- A fixed axle for one front wheel of a reach truck. The wheel turns on it; the axle stands still.
- The wheel runs on two ball bearings of 35 mm bore, 17 mm wide, centred 29.5 mm each side of the wheel's middle.
- Two steel cheeks carry the axle. They are 10 mm thick, 80 mm apart inside, with bores of 35.1 mm.
- On the inner side pallets slide past: nothing may stand out beyond that cheek.
- Against the outer cheek lies a 6 mm cover plate with a 67 mm hole round the axle.
- Steady load 17 kN, plus knocks from floor joints.
- It must come out sideways, to the outside, for a tyre change.
- Needed: 600 a year.

Everything that holds this axle has to be on its outer end, because the inner side must stay flush. So it gets a flange there, 64 mm in diameter and 6 mm thick, which fills the cover plate's hole and ends level with it. Two M6 screws, 25 mm each side of the centre, hold it against the cheek and stop it turning.

The shank is 34.98 mm, a sliding fit in the bearings, and 99.5 mm long. It ends 0.5 mm inside the inner cheek's face.

Each bearing passes on 8.5 kN, 15.5 mm from the middle of its cheek. That is 132 Nm, or 31 MPa in the shank, which leaves ample reserve for knocks. The bar is 42CrMo4, though a plainer steel would carry this too. Both ends have a small lead-in, and the part is turned in two set-ups, drilled and blackened.

The model, in CadQuery:

```python
"""Load axle. Held by its flange on the outside; its tip stays inside the inner cheek.

z = 0 is the flange's outer face, and +z runs inward along the axle; the wheel's middle lies at z = 56."""

import cadquery as cq

HALF = 517
WALL = 10
INSIDE = HALF - WALL
TUBE_W = 30
TRACK_X = INSIDE - TUBE_W
TRACK_W = 52
LEG_IN = TRACK_X - TRACK_W
BOX_CHEEK = 10
LOAD_WHEEL_W = 76
LOAD_AXLE_D = 35
WHEEL_SHIM, AXLE_FLANGE, AXLE_SCREWS = 2, (64, 6), [(-25, 0), (25, 0)]
BOX_IN, BOX_OUT = LEG_IN, LEG_IN + LOAD_WHEEL_W + 2 * (BOX_CHEEK + WHEEL_SHIM)  # the cheeks' outside faces, from the truck's middle; the inner ones leave a lane of 850, for a Euro pallet of 800

lead = 0.8  # a lead-in at each end

axle = (
    cq.Workplane("XY")
    .circle(AXLE_FLANGE[0] / 2)
    .extrude(AXLE_FLANGE[1])
    .faces(">Z")
    .workplane()
    .circle((LOAD_AXLE_D - 0.02) / 2)
    .extrude(BOX_OUT - BOX_IN - 0.5)
    .faces("<Z or >Z")
    .edges()
    .chamfer(lead)
    .faces("<Z")
    .workplane(origin=(0, 0, 0))
    .pushPoints(AXLE_SCREWS)
    .hole(6.6)
)

result = axle
```
